In the wheeled frame of a walking robot, this part joins an upright tube of 20 mm to a horizontal tube of 25 mm that runs fore and aft beneath it. Taking the horizontal tube's axis as datum, the upright's foot stands 15 mm above it, and a 6.6 mm hole crosses the upright from side to side at 32 mm. The horizontal tube has to slide 164 mm through the part when released and then lock again with a hex key, while the upright stays put under 270 N downward and a forward moment of 36 N m; it is used indoors, and 60 are needed a year.

Two tubes cross here, one fixed and one that must slide, so each gets its own clamp in a single block. It is milled from 6061-T6 and anodised.

The horizontal bore is 25.1 mm and 60 mm long. Over that length 36 N m becomes about 1.5 × 36/0.060 = 900 N at each end. A 1.5 mm slit opens the bore downward into an 18 mm wide ear, where two M5 screws draw it shut. Loosened, they free the tube.

The upright sits 31 mm deep in a 20.05 mm bore, which leaves about 2.5 mm of metal above the lower tube. A second slit splits this socket from the top. One M6 screw passes through the upright's own hole into a thread in the far half, so it both pinches the tube and pins it. The two slits don't meet, so releasing the lower tube leaves the upright tight.

CAD program (build123d, mm):

```python
"""Tee block."""

import math
from functools import cache
from build123d import *

POST_D = 20
POST_FOOT = 131
RAIL_D = 25
RAIL_Z = 116
PINCH = 0.05  # play of a bore that is slit and drawn shut
TEE_HALF, TEE_LONG, TEE_TOP, TEE_EAR, SLIT, TEE_BOLT_Z, TEE_SLIT_Z = 16, 30, 46, 33, 1.5, 32, 18
TEE_CLAMPS = [(-11, -24), (11, -24)]
WEST = (-1, 0, 0)
NORTH = (0, 1, 0)
DOWN = (0, 0, -1)
ALONG_X = Plane.YZ  # sketch in y, z
CLEARANCE = {2.5: 2.9, 3: 3.4, 4: 4.5, 5: 5.5, 6: 6.6}
CAP_HEAD = {2.5: 4.5, 3: 5.5, 4: 7, 5: 8.5, 6: 10}


def outline(*corners):
    """A closed sketch through corners (x, y), or (x, y, radius) where they are rounded."""
    spots, runs = [Vector(c[0], c[1]) for c in corners], []
    for k, corner in enumerate(corners):
        here = spots[k]
        if len(corner) < 3:
            runs.append([here])
            continue
        back, on = (spots[k - 1] - here).normalized(), (spots[(k + 1) % len(spots)] - here).normalized()
        half = math.acos(back.dot(on)) / 2
        leg = corner[2] / math.tan(half)
        runs.append([here + back * leg, here + (back + on).normalized() * (corner[2] / math.sin(half) - corner[2]), here + on * leg])
    return closed(runs)


def closed(runs):
    edges = []
    for run, after in zip(runs, runs[1:] + runs[:1]):
        if len(run) == 3:
            edges.append(Edge.make_three_point_arc(*run))
        if (after[0] - run[-1]).length > 1e-6:
            edges.append(Edge.make_line(run[-1], after[0]))
    return Face(Wire(edges))


def both_sides(*corners):
    """An outline that is symmetric about x = 0, from its +x half."""
    return outline(*corners, *[(-c[0], *c[1:]) for c in reversed(corners) if c[0]])


def rect(x0, x1, y0, y1, r=0):
    return outline(*[(x, y, r) if r else (x, y) for x, y in ((x0, y0), (x1, y0), (x1, y1), (x0, y1))])


def pad(sketch, start, end, plane=Plane.XY, mode=Mode.ADD):
    """Extrudes a sketch between two places on the axis that stands square to its plane."""
    way = Vector(*map(abs, plane.z_dir))
    extrude(Pos(way * start) * (plane * sketch), end - start, dir=way, mode=mode)


def pocket(sketch, start, end, plane=Plane.XY):
    pad(sketch, start, end, plane, Mode.SUBTRACT)


def spun(profile):
    return Solid.revolve(Face(Wire.make_polygon([(d / 2, 0, z) for d, z in profile])), 360, Axis.Z)


def sink(spots, way, profile):
    tool = spun([(0, 0), *profile] + ([(0, profile[-1][1])] if profile[-1][0] else []))
    add([Plane(spot, z_dir=way).location * tool for spot in spots], mode=Mode.SUBTRACT)


def drilled(spots, way, d, depth):
    sink(spots, way, [(d, 0), (d, depth)])


def seat(spots, way, d, depth, lead=0.4):
    """A bored or reamed hole with its lead-in."""
    sink(spots, way, [(d + 2 * lead, 0), (d, lead), (d, depth)])


def counterbored(spots, way, size, head, depth):
    wide = CAP_HEAD[size] + (0.5 if size < 5 else 1)
    sink(spots, way, [(wide, 0), (wide, head), (CLEARANCE[size], head), (CLEARANCE[size], depth)])


def at_x(x, spots):
    return [(x, y, z) for y, z in spots]


def at_z(z, spots=((0, 0),)):
    return [(x, y, z) for x, y in spots]


@cache
def make_tee_block():
    with BuildPart() as tee:
        pad(both_sides((20, -TEE_EAR, 5), (20, -16, 6.5), (TEE_LONG, -16, 2), (TEE_LONG, 16, 2), (17, 16, 6.5), (17, TEE_TOP, 2)), -TEE_HALF, TEE_HALF, ALONG_X)
        for x0, x1 in ((9, TEE_HALF), (-TEE_HALF, -9)):
            pocket(rect(-TEE_LONG, TEE_LONG, -TEE_EAR, -16), x0, x1, ALONG_X)
        seat([(0, -TEE_LONG, 0)], NORTH, RAIL_D + 0.1, 2 * TEE_LONG)
        seat(at_z(TEE_TOP), DOWN, POST_D + PINCH, RAIL_Z + TEE_TOP - POST_FOOT)
        for low, high in ((-TEE_EAR, 0), (TEE_SLIT_Z, TEE_TOP)):
            pocket(rect(-TEE_LONG, TEE_LONG, low, high), -SLIT / 2, SLIT / 2, ALONG_X)
        drilled(at_x(9, TEE_CLAMPS), WEST, CLEARANCE[5], 9)
        drilled(at_x(0, TEE_CLAMPS), WEST, 5, 9)
        counterbored([(TEE_HALF, 0, TEE_BOLT_Z)], WEST, 6, 2, TEE_HALF)
        drilled([(0, 0, TEE_BOLT_Z)], WEST, 6, TEE_HALF)
    return tee.part


result = make_tee_block()
```
